The hand console of a demolition machine must keep out dust and water jets (IP65). Its controls sit in a metal face plate on a plastic case. Seal the joint between them.

From the centre of the face, x right, y up, in mm:

- Both mating faces are flat. The plate's edge runs through (±85, −84), (±128, −72) and (±128, 82), corners rounded 30, 8 and 8.
- Four 8 mm pads on the case, at (±116, −62) and (±116, 70), hold the plate 2 mm off; screws, set with thread sealant, pass through them into the case.
- Openings in the case: 33 at (0, 44); 14 at (−72, −32), (−62, −66), (−22, −62), (22, −62), (68, −42), (−72, 14) and (72, 6); and 68 × 32, corner radius 4, at (0, −2).
- The plate comes off for repairs.
- 150 a year.

A narrow ring round the edge would seal the case, but water that got past one control could then run under the plate to all the others. A sheet over the whole face seals round each of the nine openings separately, and costs little more to cut.

The case is plastic and the plate has few screws, so the seal must be soft. Closed-cell foam, 3 mm thick, is squeezed by a third to the 2 mm that the pads set. The pads stop the screws from crushing it, so it seals again after a repair. The foam can't seal the screws' own holes, which are plain through plate and case, down to threads inside. So the thread sealant must go under the screws' heads as well as on their threads, and is renewed each time.

Four screws would be too few, and the case's wall alone is too weak. Soft foam squeezed by a third pushes back with about 0.03 MPa. Over the 232 mm between screws that would bow the 4.76 mm aluminium plate by 5 × 0.03 × 232⁴ / (384 × 70,000 × 4.76³ / 12) = 1.8 mm, and the squeeze is only 1 mm, so most of it is lost midway. So the designers of the plate and the case are asked for two more screws on 8 mm pads, at (0, 70) and (0, −70), and the foam has holes for all six pads.

Even then the case's 3 mm plastic wall, at 2,300 MPa, would by the same sum give 29 mm over the 140 mm between those two screws: it would yield to the foam and leave it hardly any squeeze. Adhesive on one side of the foam wouldn't help, as water would run along the other. So the case's designer is also asked for a second 4.76 mm aluminium plate, with the same openings, to back the wall inside the case. It is tapped M4 for the two middle screws; the corner screws, 20 mm long, pass through it into standoffs shortened by its thickness.

Each plate then bows 0.11 mm over the 116 mm across and 0.24 mm over the 140 mm up, about 0.35 mm together, so the two would part by 0.7 mm under the full push. The push falls as they part, which leaves about 1 / (1 + 0.7) = 0.6 mm of squeeze midway.

The outline follows the plate's edge, and the openings match those in the case. The pads get holes of 8.4 mm, 0.4 more than their diameter, so the foam can't ride up on them. Laser cutting from sheet needs no die at 150 a year.

The part in build123d (millimetres):

```python
"""Face gasket. ."""

import math
from build123d import *

FOAM = 3
FACE_SCREWS = [(x, y) for x in (-116, 116) for y in (-62, 70)] + [(0, -70), (0, 70)]  # the middle two keep the plate from bowing
SEAL_STOP = 8
DIALS, TOGGLES, STOP_BUTTON, DISPLAY_AT = [(-72, -32), (-62, -66), (-22, -62), (22, -62), (68, -42)], [(-72, 14), (72, 6)], (0, 44), (0, -2)
BUTTON_ROOM, DIAL_ROOM, DISPLAY_ROOM = 33, 14, (68, 32, 4)  # in the case, under the face


def polar(length, angle, origin=(0, 0)):
    return origin[0] + length * math.cos(math.radians(angle)), origin[1] + length * math.sin(math.radians(angle))


def heading(a, b):
    return math.degrees(math.atan2(b[1] - a[1], b[0] - a[0]))


def joined(turns):
    """A face from corners (start, middle, end), with straight lines between them."""
    edges = []
    for (start, middle, end), (following, _, _) in zip(turns, turns[1:] + turns[:1]):
        if math.dist(start, end) > 1e-6:
            edges.append(Edge.make_three_point_arc(start, middle, end))
        if math.dist(end, following) > 1e-6:
            edges.append(Edge.make_line(end, following))
    face = Face(Wire(edges))
    return face if face.normal_at().Z > 0 else -face


def outline(*points):
    """A polygon; a third number rounds that corner."""
    turns = []
    for before, here, after in zip(points[-1:] + points[:-1], points, points[1:] + points[:1]):
        radius, back = here[2] if len(here) > 2 else 0, heading(here, before)
        half = ((heading(here, after) - back + 180) % 360 - 180) / 2
        run = radius / math.tan(math.radians(abs(half))) if radius else 0
        turns.append((polar(run, back, here), polar(math.hypot(run, radius) - radius, back + half, here), polar(run, back + 2 * half, here)))
    return joined(turns)


def mirrored(*points):
    """The right half of an outline, followed by its left half."""
    return (*points, *((-p[0], *p[1:]) for p in points[::-1]))


def holes(diameter, points):
    """Round holes in the open sketch."""
    with Locations(*points):
        Circle(diameter / 2, mode=Mode.SUBTRACT)


def windows(width, height, radius, points):
    """Windows with round corners in the open sketch."""
    with Locations(*points):
        RectangleRounded(width, height, radius, mode=Mode.SUBTRACT)


def face_outline(inset=0):
    return outline(*mirrored((85 - inset / 7, inset - 84, 30 - inset), (128 - inset, 0.75 * inset - 72, 8 - inset), (128 - inset, 82 - inset, 8 - inset)))


with BuildPart() as gasket:
    with BuildSketch():
        add(face_outline())
        for diameter, points in ((SEAL_STOP + 0.4, FACE_SCREWS), (BUTTON_ROOM, [STOP_BUTTON]), (DIAL_ROOM, DIALS + TOGGLES)):
            holes(diameter, points)
        windows(*DISPLAY_ROOM, [DISPLAY_AT])
    extrude(amount=FOAM)

result = gasket.part
```
